Inside a robot's 1,700 L water tank, the compartment at each end needs a lengthwise wall that stops the water from surging sideways, so 40 are needed a year. The wall stands on the tank's centre line, between a cross wall whose face is 341 mm from the tank's middle and the 3 mm end wall, whose inside runs from 687 mm at the floor out to 782 mm at a fold 366 mm up, and back to 547 mm at the roof, 858 mm up. When the tank leans 10° sideways the water presses on one face with about 1.2 kPa, and both halves must still fill, vent and drain together; once the end wall is on, nobody can weld inside.

The wall stays in water for life, so it is stainless steel, laser cut flat and passivated after cutting. Two millimetres are enough: taken as a strip 441 mm wide between its two sides, 1.2 kPa bends it to about 45 MPa. That counts on the straight inner edge too, which must be welded to the cross wall before the end wall goes on.

Its outer edge follows the end wall. Five tabs, 26 mm long, reach through slots in that wall and end flush with its outside, where they are welded shut. That is the only side a torch can reach once the tank is closed.

The corners are cut away. At the floor a triangle 90 mm long and 59 mm high lets the halves drain into each other; a smaller one at the roof lets the air across. A shallow cut at the fold keeps the baffle off the bend.

CAD program (FreeCAD, mm):

```python
"""Long baffle. x counts from the tank's middle and z from the ground, so the tank's floor lies at z = 1184."""

import FreeCAD as App
import Part
from FreeCAD import Vector

X = Vector(1, 0, 0)
TANK_T = 3
BAFFLE_T = 2
BAFFLE_X = 340
TANK = [(687, 672, 1184), (782, 772, 1550), (547, 609, 2042)]  # inside: half length, half width, height
BAFFLE_TAB = 26
BAFFLE_TAB_ZS = (1265, 1502, 1599, 1811, 1993)


def baffle_tab(low, high, z):
    """Corners of a tab through the wall, centred where the wall's outside reaches height z."""
    along = (high - low).normalize()
    out = Vector(along.z, 0, -along.x)
    middle = low + along * ((z - TANK_T * out.z - low.z) / along.z)
    start = middle - along * (BAFFLE_TAB / 2)
    end = middle + along * (BAFFLE_TAB / 2)
    return [start, start + out * TANK_T, end + out * TANK_T, end]


def wall_line():
    """The tank's inside from floor to roof, with tabs, and notches at the folds for the welds and the water."""
    low, waist, top = [Vector(length, 0, z) for length, width, z in TANK]
    edge = [low - X * 90, low + (waist - low) * 0.16]
    for z in BAFFLE_TAB_ZS:
        if z <= waist.z:
            edge += baffle_tab(low, waist, z)
    edge += [low + (waist - low) * 0.93, waist + (top - waist) * 0.05]
    for z in BAFFLE_TAB_ZS:
        if z > waist.z:
            edge += baffle_tab(waist, top, z)
    edge += [waist + (top - waist) * 0.94, top - X * 70]
    return edge


start = BAFFLE_X + BAFFLE_T / 2
corners = wall_line() + [Vector(start, 0, TANK[2][2]), Vector(start, 0, TANK[0][2])]
outline = Part.makePolygon(corners + corners[:1])
outline.translate(Vector(0, -BAFFLE_T / 2, 0))
baffle = Part.Face(outline).extrude(Vector(0, BAFFLE_T, 0))

result = baffle
Part.show(result)
```
